- Job: strengthen the bent front shoulder of a track undercarriage's outboard wall, where a sliding yoke pushes up from inside.
- Datum: the wall's front edge, the ground and the track's centre plane.
- Wall: outer face 90 mm from the centre plane. It bends inward through 75° with an outside radius of 22 mm, then rises at 15° to a vertical spine whose face is 8 mm from the centre plane. The two outer faces would meet 392 mm up.
- Lower front corner of the wall: cut from 215 mm high at the edge to 165 mm high, 25 mm behind it.
- A grease nipple 55 mm behind the edge and 300 mm up must stay in reach.
- Load: up to 32 kN upward on a bar inside the bend, starting 15 mm behind the edge. The bar is 300 mm long.
- Wet silt and stones; 300 a year.

The load tries to open the wall's bend, so the reinforcement has to follow that bend closely. I use a doubler of 6 mm S355, laser cut and bent once on the brake. Its inside radius is 22 mm, equal to the wall's outside, so the two lie together.

It starts at the front edge and runs 270 mm back, which covers the place where the yoke first bears and most of the bar behind it. Upward it reaches the spine, so its top edge can be welded there. Downward it ends 185 mm above the ground, with its front corner cut to follow the wall's.

Edge welds alone would leave the middle of the sheet loose. A slot of 155 x 54 mm lets it be welded to the wall there too. The slot lies round the grease nipple, so the same opening keeps the nipple in reach.

The model, in CadQuery:

```python
"""Nose cap."""

from math import cos, radians, sin, tan
import cadquery as cq

INNER, WALL = 80, 10
OUTER = INNER + WALL
NOSE_X = -590
PLATE, BEND_R = 8, 12
ROOF_Z = 395
ROOF_SLOPE = 15
CAP_T, CAP_R, CAP_X, CAP_Z = 6, BEND_R + WALL, -320, 185


def cosd(a):
    return cos(radians(a))


def sind(a):
    return sin(radians(a))


def tand(a):
    return tan(radians(a))


def setback(angle, radius, thickness):
    """From a bend's end to the sharp corner of the sheet's underside."""
    return (radius + thickness * (angle > 0)) * tand(abs(angle) / 2)


def roof_top(y):
    """Height of the outer face of the wall's sloping part, at y from the centre plane."""
    return ROOF_Z + (INNER - y) * tand(ROOF_SLOPE)


FOLD = 90 - ROOF_SLOPE


def nose_cap():
    """A doubler round the wall's bend, fillet welded to the wall round the slot's edge too. Up to the bend, x is the height
    above the ground. Its y runs to the rear, with the wall's front edge at -590, and z counts outboard from the wall's outer face."""
    back = setback(-FOLD, CAP_R, CAP_T)
    start = roof_top(OUTER) - back
    leg = (OUTER - PLATE) / cosd(ROOF_SLOPE) - back

    def at(radius, angle, along=0):
        """A point of the section, on the bend at an angle from its start, or further along the sloping leg."""
        return (
            start + radius * sind(angle) + along * cosd(angle),
            -CAP_R + radius * cosd(angle) - along * sind(angle),
        )

    body = (
        cq.Workplane("XZ", origin=(0, CAP_X, 0))
        .moveTo(CAP_Z, 0)
        .lineTo(start, 0)
        .threePointArc(at(CAP_R, FOLD / 2), at(CAP_R, FOLD))
        .lineTo(*at(CAP_R, FOLD, leg))
        .lineTo(*at(CAP_R + CAP_T, FOLD, leg))
        .lineTo(*at(CAP_R + CAP_T, FOLD))
        .threePointArc(at(CAP_R + CAP_T, FOLD / 2), (start, CAP_T))
        .lineTo(CAP_Z, CAP_T)
        .close()
        .extrude(CAP_X - NOSE_X)
    )
    front_corner = (
        cq.Workplane("XY")
        .polyline([(CAP_Z, NOSE_X), (215, NOSE_X), (CAP_Z, NOSE_X + 16)])
        .close()
        .extrude(CAP_T)
    )
    body = body.cut(front_corner)
    body = body.edges("|Z").edges(">X").fillet(20)
    body = body.edges("|Z").edges(">Y").fillet(8)

    slot = (
        cq.Workplane("XY", origin=(305, NOSE_X + 115, 0))
        .rect(54, 155)
        .extrude(CAP_T)
        .edges("|Z")
        .fillet(20)
    )
    return body.cut(slot)


result = nose_cap()
```
